Two lead batteries stand side by side in a robot that drives over rough ground. A frame holds their feet; this part holds them down from above.

- The batteries weigh 13.2 kg each and together measure 330 mm across the robot. Their tops are level.
- Two upright M6 rods stand 358 mm apart, one beyond each end of the pair, on its centreline.
- The part lies 4 mm above the battery tops, on soft tape that fills the gap.
- The live poles are 16 mm across and rise 8 mm above the tops. Their centres lie 75 mm to either side of the line between the rods, and 138 mm to either side of its middle.
- Load: an upward jolt that lifts both batteries with their own weight, 259 N.
- It must come off with a spanner when batteries are changed. Twenty a year.

A flat bar across both batteries, pulled down by the two rods, is all this needs. I treat the 259 N as spread over the batteries' 330 mm, in the middle of the 358 mm span: 259 × (2 × 0.358 − 0.330) / 8 = 12.5 N m. A section of 30 x 6 mm has 180 mm³, so the stress is 69 MPa, well inside what 6061-T6 bears.

The poles limit the width. At 30 mm wide the bar's edge stays 52 mm from the nearest pole, so it cannot bridge them while it is in place. Bare metal 378 mm long could still do so when lifted out carelessly, and a battery shorted through it can burn the fitter or burst. Telling the fitter is not enough, so a heat-shrink sleeve covers the middle 340 mm, put on after anodising and under the tape. A 25 mm sleeve that shrinks 2:1 slips over the bar's girth of 72 mm; it also shrinks in length, so it is cut long and trimmed to 340 mm afterwards. Its wall of about 0.5 mm comes out of the soft tape's gap. That leaves 19 mm bare at each end for the nuts. The bare ends are then 340 mm apart, and the two farthest poles measure only 330 mm over their outer edges, so the ends cannot bridge them either. Lugs left on the poles reach further, so the fitter must take the leads off before the bar.

The bar is 378 mm long, which leaves 10 mm beyond each rod's centre, and the holes are 6.6 mm so that it drops over rods that lean a little. It is laser-cut in one pass with 5 mm corners, its edges are broken so that they don't cut the sleeve, and then it is anodised and sleeved.

The model, in OpenSCAD:

```openscad
// Battery bar.

$fn = 96;

PLATE_T = 6;  // the bar's thickness
TIE_Y = 179;
BAR_W = 30;
CORNER_R = 5;
CLEARANCE_6 = 6.6;  // clearance hole for M6
eps = 0.01;

module oblong(x0, x1, y0, y1, radius) {
    translate([x0 + radius, y0 + radius])
        offset(r = radius)
            square([x1 - x0 - 2 * radius, y1 - y0 - 2 * radius]);
}

// After anodising, a heat-shrink sleeve covers the middle 340, so that the bar can't short the batteries' poles; the ends stay bare for the nuts.
module battery_bar() {
    difference() {
        linear_extrude(PLATE_T)
            oblong(-BAR_W / 2, BAR_W / 2, -TIE_Y - 10, TIE_Y + 10, CORNER_R);
        for (side = [-1, 1])
            translate([0, side * TIE_Y, -eps])
                cylinder(d = CLEARANCE_6, h = PLATE_T + 2 * eps);
    }
}

battery_bar();
```
